**Removable top half of an alternator's frame; 1,200 a year**
- Keeps rain off the winding, guides air along the core, carries the terminals. Outdoors.
- Datum: x rearward from the front ring; y and z from the shaft's axis.
- Lower half: upright flanges 504 mm apart outside, up to z = 10, backed by M10 threads at z = 0, x = 58, 171, 305 and 439. Weld beads there reach x = 8.
- Inside: rear ring and core up to radius 218; two bars up to radius 244, 61° above level.
- Outside: terminal box sides 510 mm apart; a lifting lug starts at z = 225, above the front edge.
- Front ring carries 5 mm sponge, down to z = 30 on each side, to be squeezed to 3.5 mm. Rear panel at x = 483.
- Twelve lugged leads rise in a row at x = 324, 14 mm apart. Two plates close round them on M5 screws, 44 × 170 mm.
- Also on top: a terminal stand, 120 × 150 mm; an M5 cable clip (x = 368, y = -94); a 10 mm grommet (x = 418, y = -30).

Taking this half off must bare the winding, so it is bolted on, and everything on it has to line up with a welded frame.

It is 3 mm S235, laser cut and folded four times into half a hexagon. The hexagon's corners leave air ducts beside the round core. The flat top lies at z = 223. Its underside clears the rear ring by 2 mm, and its upper face lies 2 mm under the lug, so the shell slides in beneath it.

The side flanges lap outside the lower ones by 23 mm, so rain runs off outward. Their holes are 13.5 mm for M10 bolts, to take up the scatter of four bends and of the welded cage. Notches at the front corners clear the weld beads. But above the lower flange each notch leaves a hole 9 mm wide and 10 mm high, and from there a 3.5 mm slit runs up to the end of the sponge at z = 30. Rain would get in there at both sides, so a pad of self-adhesive closed-cell sponge is stuck inside the painted shell behind each notch: 25 mm along x, 40 mm up the sheet and 15 mm thick. It starts 7 mm ahead of the sheet's front edge and 3 mm below the top of the lower flange. Bolting on thus squeezes it by 3.5 mm against the front ring and by 3 mm on the flange, over the beads; the bolt holes let the shell shift by only 1.75 mm. At the top, at z = 42, the pad laps the ring's sponge by about 12 mm in height. It comes off with the shell, and nothing has to be sealed afresh.

The sheet starts at x = 3.5, pressed into the sponge, and ends 3 mm before the rear panel. A 26 × 180 mm window lets the lugged leads through. Three millimetres hold fewer than four turns of an M5 thread, so clinch nuts take the five screws.

The part in build123d (millimetres):

```python
"""Upper shell.

The solid has z to the rear from the front ring (the brief's x), x across (its y) and y up from the shaft's axis (its z).
Stations in the sizes below, such as CLIP_X, count from a face 197 mm further forward.
"""

from math import cos, radians, sin, tan
from build123d import *

SHAFT_HEIGHT = 270
BRUSHED_EDGE = 0.2
CLINCH = {4: (5.4, 7.9, 2), 5: (6.4, 8.7, 2), 6: (8.7, 11, 4)}
GUARD_T = 2
INLET_X = 563
INLET_UP = 10
INLET_SCREW_GRID = (160, 170)
HEX_Y, HEX_Z, HEX_LAP_Z, HEX_LEAN, HEX_R = 255, 223, 14, 32.5, 25
SHELL_T, LAP_EDGE_Z = 3, 13
RING_X, RING_T = 177, 20
FRAME_X = RING_X + RING_T
SHELL_END_X = 677
SHELL_HOLE_D = 13.5  # for M10, with room for the scatter of four bends and the welded cage
SHELL_BOLT_XS, LAP_NOTCH = (255, 368, 502, 636), 8
SEAL_SQUEEZED = 3.5
BOX_X = 268
BOX_L = 414
BOX_TOP_Z = 491
BOX_T = 2
BOX_MID_X = BOX_X + BOX_L / 2
BOX_Y = HEX_Y + BOX_T
BOX_SCREW_EDGE, BOX_SCREW_ZS, LID_SCREW_Y = 12, (79, 262, 445), 160
GASKET_SQUEEZED = 2
LID_Z = BOX_TOP_Z + GASKET_SQUEEZED + BOX_T
COVER_Z = 352
COVER_SCREW_GRID = (202, 186)
GROMMET_X = 615
GROMMET_Y = -30
GROMMET_HOLE_D = 10
CORE_X = 265
CORE_L = 175
HEAD_GAP = 25
HEAD_L = 48
PAPER_PROUD = 3
LACING_T = 0.3
HEAD_X = CORE_X + CORE_L + HEAD_GAP
TERMINAL_X = 340
TERMINAL_Y = 28
STAND_H = 50
STUD_PITCH = 34
BLOCK_WALL = 8
BLOCK_SCREW_GRID = (51, 3 * STUD_PITCH)
BLOCK_Z = HEX_Z + STAND_H
LEAD_D = 9.2
LEAD_WINDOW = (26, 180)
LEAD_SCREW_GRID = (44, 170)
LEAD_X = HEAD_X + HEAD_L + PAPER_PROUD + LACING_T + LEAD_D / 2
CLIP_X = 565
CLIP_Y = -94
PCB_HOLE_GRID = (115, 80)
CRADLE_DEPTH = 60


def point(x, y, z):
    """A point of the product, with z counted from the axis."""
    return Vector(x, y, SHAFT_HEIGHT + z)


def place(x, y, z, up=(0, 0, 1), along=(1, 0, 0)):
    return Location(Plane(point(x, y, z), x_dir=along, z_dir=up))


def axial(x, angle=0):
    """On the axis at station x, with z to the rear."""
    return place(x, 0, 0, (1, 0, 0), (0, 1, 0)) * Rot(0, 0, angle)


def flank(side, x, y, z):
    """On an upright side (-1 near, 1 far), with z outward and y upward."""
    return place(x, side * y, z, (0, side, 0), (-side, 0, 0))


def slope_y(z, off=0):
    """Half the hexagon's width at height z, off outside its skin."""
    return HEX_Y - (abs(z) - HEX_LAP_Z) * tan(radians(HEX_LEAN)) + off / cos(radians(HEX_LEAN))


def belly(side, x, up):
    """On a lower slope of the frame, with z outward and y up the slope."""
    c, s = cos(radians(HEX_LEAN)), sin(radians(HEX_LEAN))
    apothem = HEX_Y * c + HEX_LAP_Z * s
    return place(x, side * apothem * c, -apothem * s, (0, side * c, -s), (-side, 0, 0)) * Pos(0, up)


def corners_of(base, grid):
    return [base * Pos(i * grid[0] / 2, j * grid[1] / 2) for i in (-1, 1) for j in (-1, 1)]


def raised(places, by):
    return [p * Pos(0, 0, by) for p in places]


def flipped(places):
    return [p * Rot(180, 0, 0) for p in places]


def behind(places, depth):
    """Where the nuts sit, for screws that pass through this much."""
    return flipped(raised(places, -depth))


def seen_from(base, places):
    """The places in the coordinates of a piece that stands at base."""
    return [base.inverse() * p for p in places]


SIDES = (-1, 1)
HEX_FLAT_Y = slope_y(HEX_Z)
INLETS = [belly(s, INLET_X, INLET_UP) for s in SIDES]
COVERS = [flank(s, BOX_MID_X, BOX_Y, COVER_Z) for s in SIDES]
BLOCK = place(TERMINAL_X, TERMINAL_Y, BLOCK_Z)
LEAD_EXIT = place(LEAD_X, 0, HEX_Z)
GROMMET = place(GROMMET_X, GROMMET_Y, HEX_Z)
CLIP = place(CLIP_X, CLIP_Y, HEX_Z) * Rot(0, 0, -45)
CRADLE = flank(-1, BOX_MID_X, HEX_Y - CRADLE_DEPTH, COVER_Z)
SHELL_BOLTS = [flank(s, x, BOX_Y if x > BOX_X else HEX_Y, 0) for s in SIDES for x in SHELL_BOLT_XS]
INLET_SCREWS = raised([p for inlet in INLETS for p in corners_of(inlet, INLET_SCREW_GRID)], GUARD_T)
COVER_SCREWS = raised([p for cover in COVERS for p in corners_of(cover, COVER_SCREW_GRID)], BOX_T)
PANEL_SCREWS = [flank(s, BOX_MID_X + e * (BOX_L / 2 - BOX_SCREW_EDGE), BOX_Y, z) for s in SIDES for e in SIDES for z in BOX_SCREW_ZS]
LID_SCREWS = [*corners_of(place(BOX_MID_X, 0, LID_Z), (BOX_L - 2 * BOX_SCREW_EDGE, 2 * LID_SCREW_Y)), *(place(BOX_MID_X, s * (BOX_Y - BOX_SCREW_EDGE), LID_Z) for s in SIDES)]
BLOCK_SCREWS = raised(corners_of(BLOCK, BLOCK_SCREW_GRID), BLOCK_WALL)
END_NUTS = behind(PANEL_SCREWS, 2 * BOX_T) + behind(LID_SCREWS[:4], 2 * BOX_T + GASKET_SQUEEZED)
SIDE_NUTS = behind(COVER_SCREWS, 2 * BOX_T) + behind(LID_SCREWS[4:], 2 * BOX_T + GASKET_SQUEEZED)
CLINCHED = {"Lower shell": (4, behind(INLET_SCREWS, GUARD_T + SHELL_T)), "Regulator bracket": (4, flipped(corners_of(CRADLE, PCB_HOLE_GRID))),
            "Upper shell": (5, behind([*corners_of(LEAD_EXIT, LEAD_SCREW_GRID), CLIP], SHELL_T)), "Terminal bracket": (6, behind(BLOCK_SCREWS, BLOCK_WALL + SHELL_T)),
            "Front panel": (5, [p for p in END_NUTS if p.position.X < BOX_MID_X]), "End panel": (5, [p for p in END_NUTS if p.position.X > BOX_MID_X]),
            "Near side panel": (5, [p for p in SIDE_NUTS if p.position.Y < 0]), "Far side panel": (5, [p for p in SIDE_NUTS if p.position.Y > 0])}


def outline(corners):
    """A face through corners (x, y) or (x, y, radius)."""
    spots, stops, edges = [Vector(c[0], c[1]) for c in corners], [], []
    for k, (corner, spot) in enumerate(zip(corners, spots)):
        if len(corner) == 2:
            stops.append((spot, spot))
            continue
        back, on = (spots[k - 1] - spot).normalized(), (spots[(k + 1) % len(spots)] - spot).normalized()
        half, r = radians(back.get_angle(on)) / 2, corner[2]
        stops.append((spot + back * (r / tan(half)), spot + on * (r / tan(half))))
        edges.append(Edge.make_three_point_arc(stops[-1][0], spot + (back + on).normalized() * (r / sin(half) - r), stops[-1][1]))
    edges += [Edge.make_line(stops[k - 1][1], stop[0]) for k, stop in enumerate(stops) if (stop[0] - stops[k - 1][1]).length > 1e-6]
    face = Face(Wire(edges))
    return face if face.normal_at().Z > 0 else -face


def folded(line, t, radii):
    """The section of a sheet that lies on the left of a line, with these inner bend radii."""
    spots = [Vector(*p) for p in line]
    ways = [(b - a).normalized() for a, b in zip(spots, spots[1:])]
    lefts = [Vector(-w.Y, w.X) for w in ways]
    this, other = [line[0]], [tuple(spots[0] + lefts[0] * t)[:2]]
    for k, r in enumerate(radii):
        turns_left = ways[k].cross(ways[k + 1]).Z > 0
        across = spots[k + 1] + (lefts[k] + lefts[k + 1]) * (t / (1 + lefts[k].dot(lefts[k + 1])))
        this.append((*line[k + 1], r + t if turns_left else r))
        other.append((across.X, across.Y, r if turns_left else r + t))
    return outline([*this, line[-1], tuple(spots[-1] + lefts[-1] * t)[:2], *other[::-1]])


def mirrored(half):
    """A line that is symmetric about the y axis, from one half."""
    return [*half, *((-p[0], *p[1:]) for p in half[::-1])]


def drill(places, d, depth):
    """Holes that go down from each place."""
    with Locations(*places):
        Cylinder(d / 2, depth, align=(Align.CENTER, Align.CENTER, Align.MAX), mode=Mode.SUBTRACT)


def clinch_holes(sheet, base, t):
    """The holes for the clinch nuts of a sheet that stands at base."""
    d, seats = CLINCHED[sheet]
    drill(seen_from(base, seats), CLINCH[d][0], t)


def brush(part, t):
    """Breaks the edges between the two skins of a sheet and its cut faces."""
    cut = ShapeList(f for f in part.faces() if 2 * f.area < t * sum(e.length for e in f.edges()))
    skins = set((part.faces() - cut).edges())
    chamfer([e for e in cut.edges() if e in skins], BRUSHED_EDGE)


UPPER_SHELL_LINE = mirrored([(HEX_Y, -LAP_EDGE_Z), (HEX_Y, HEX_LAP_Z), (HEX_FLAT_Y, HEX_Z)])
SHELL_RADII = (SHELL_T, HEX_R - SHELL_T, HEX_R - SHELL_T, SHELL_T)
brushed = True

base = axial(FRAME_X)
with BuildPart() as part:
    extrude(Pos(0, 0, SEAL_SQUEEZED) * folded(UPPER_SHELL_LINE, SHELL_T, SHELL_RADII), SHELL_END_X - FRAME_X - SEAL_SQUEEZED)
    # Notches clear the welds of the side bars; a sponge pad, stuck inside after painting, closes each against rain
    with BuildSketch():
        for s in SIDES:
            with Locations(Pos(s * HEX_Y, HEX_LAP_Z) * Rot(0, 0, s * HEX_LEAN) * Pos(0, LAP_NOTCH)):
                Rectangle(50, 40, align=(Align.CENTER, Align.MAX))
    extrude(amount=LAP_NOTCH + 1, mode=Mode.SUBTRACT)
    with BuildSketch(*seen_from(base, [LEAD_EXIT])):
        RectangleRounded(*LEAD_WINDOW, 8)
    extrude(amount=-SHELL_T, mode=Mode.SUBTRACT)
    if brushed:
        brush(part, SHELL_T)
    clinch_holes("Upper shell", base, SHELL_T)
    drill(seen_from(base, [GROMMET]), GROMMET_HOLE_D, SHELL_T)
    drill(seen_from(base, SHELL_BOLTS), SHELL_HOLE_D, BOX_T + SHELL_T)

result = part.part
```
